- Joins one end of a gas spring to a pin in a fork, on a robot's shoulder.
- Needed: 300 a year, two per robot.
- Datum: pin centre, middle of the fork.
- Pin: 40 mm. The fork's machined faces are 74 mm apart. The two forks' pins may be slightly out of parallel.
- Spring: a male thread M36 × 2, up to 32 mm long, on the centreline. Its shoulder seats 100 mm from the pin centre; the smaller of the two shoulders is 47 mm across.
- Load: always a push, 28 to 40 kN in normal work and 53 kN at peak pressure.
- Motion: over the arm's full stroke of 210°, the eye turns about 9° on the pin of the turret's fork, and about 208° on the pin of the fork that moves with the lower arm. The same eye serves at both.
- Workshop dust and splashes; the joint should take fresh grease in place.

Pins out of parallel would bend the rod, so the eye holds a spherical roller bearing, 50 × 90 × 28, with spacers taking it down to the 40 mm pin. The bearing is pressed against a shoulder, and a circlip closes the other side.

The ring is 108 mm across, which leaves 9 mm of iron round the bearing. At 64 mm wide, the eye has 5 mm free on each side of the fork.

A 52 mm wide shank runs out to the spring's shoulder, blended into the ring with 20 mm radii. The push passes through that face: 53 kN on about 716 mm² is 74 MPa, easy for ductile iron. The M36 thread only holds the parts together.

Sand casting gives ring and shank in one piece with the hole cored, so milling is left to the faces, bore and groove. A plugged M10 × 1 hole leads grease to the bearing.

The model, in CadQuery:

```python
"""Balancer eye."""

import math
import cadquery as cq

PRESS = 0.03  # by which the seat of a pressed bearing is smaller than its ring

EYE_R, EYE_WIDTH, EYE_SHANK, EYE_BOSS, EYE_THREAD, EYE_BEARING = 54, 64, 100, 26, 36, (50, 90, 28)  # spherical rollers take up any skew of the pins
EYE_PLUG = math.radians(140)  # grease for the bearing
EYE_OUTLINE = math.sqrt(EYE_R ** 2 - EYE_BOSS ** 2)

EYE_CIRCLIP = (93.5, 3)
CIRCLIP_PLAY = 0.15
EYE_BORE, EYE_GROOVE = EYE_BEARING[1] - 8, EYE_CIRCLIP[1] + CIRCLIP_PLAY


def eye_casting():
    shank = cq.Workplane("XY").box(EYE_SHANK, 2 * EYE_BOSS, EYE_WIDTH, centered=(False, True, True))
    return (
        cq.Workplane("XY")
        .circle(EYE_R)
        .extrude(EYE_WIDTH / 2, both=True)
        .union(shank)
        .edges("|Z")
        .filter(lambda e: abs(e.Center().x - EYE_OUTLINE) < 0.1)
        .fillet(20)
    )


def bearing_bore():
    """The bore with the bearing seat, its chamfer at the mouth and the circlip groove."""
    bore, seat, groove = EYE_BORE / 2, (EYE_BEARING[1] - PRESS) / 2, EYE_CIRCLIP[0] / 2
    face, side = EYE_WIDTH / 2, EYE_BEARING[2] / 2
    return (
        cq.Workplane("XZ")
        .polyline([
            (0, -face), (bore, -face), (bore, -side), (seat, -side),
            (seat, side), (groove, side), (groove, side + EYE_GROOVE), (seat, side + EYE_GROOVE),
            (seat, face - 1), (seat + 1, face), (0, face),
        ])
        .close()
        .revolve(360, (0, 0), (0, 1))
    )


def shank_hole():
    """The tapped hole in the end of the shank, drilled 40 deep and tapped to 36."""
    r, mouth = (EYE_THREAD - 2) / 2, EYE_THREAD / 2
    return (
        cq.Workplane("XY")
        .polyline([
            (EYE_SHANK - 40 - 0.6 * r, 0), (EYE_SHANK - 40, r), (EYE_SHANK - 36, r),
            (EYE_SHANK - 36, mouth), (EYE_SHANK + 1, mouth), (EYE_SHANK + 1, 0),
        ])
        .close()
        .revolve(360, (0, 0), (1, 0))
    )


def plug_hole():
    """Hole for a grease plug, M10 x 1, open to the bearing seat."""
    out = (math.cos(EYE_PLUG), math.sin(EYE_PLUG), 0)
    return (
        cq.Workplane(cq.Plane(origin=(0, 0, 0), xDir=(0, 0, 1), normal=out))
        .circle(10 / 2)
        .extrude(EYE_R + 1)
    )


def make_balancer_eye():
    return eye_casting().cut(bearing_bore()).cut(shank_hole()).cut(plug_hole())


result = make_balancer_eye()
```
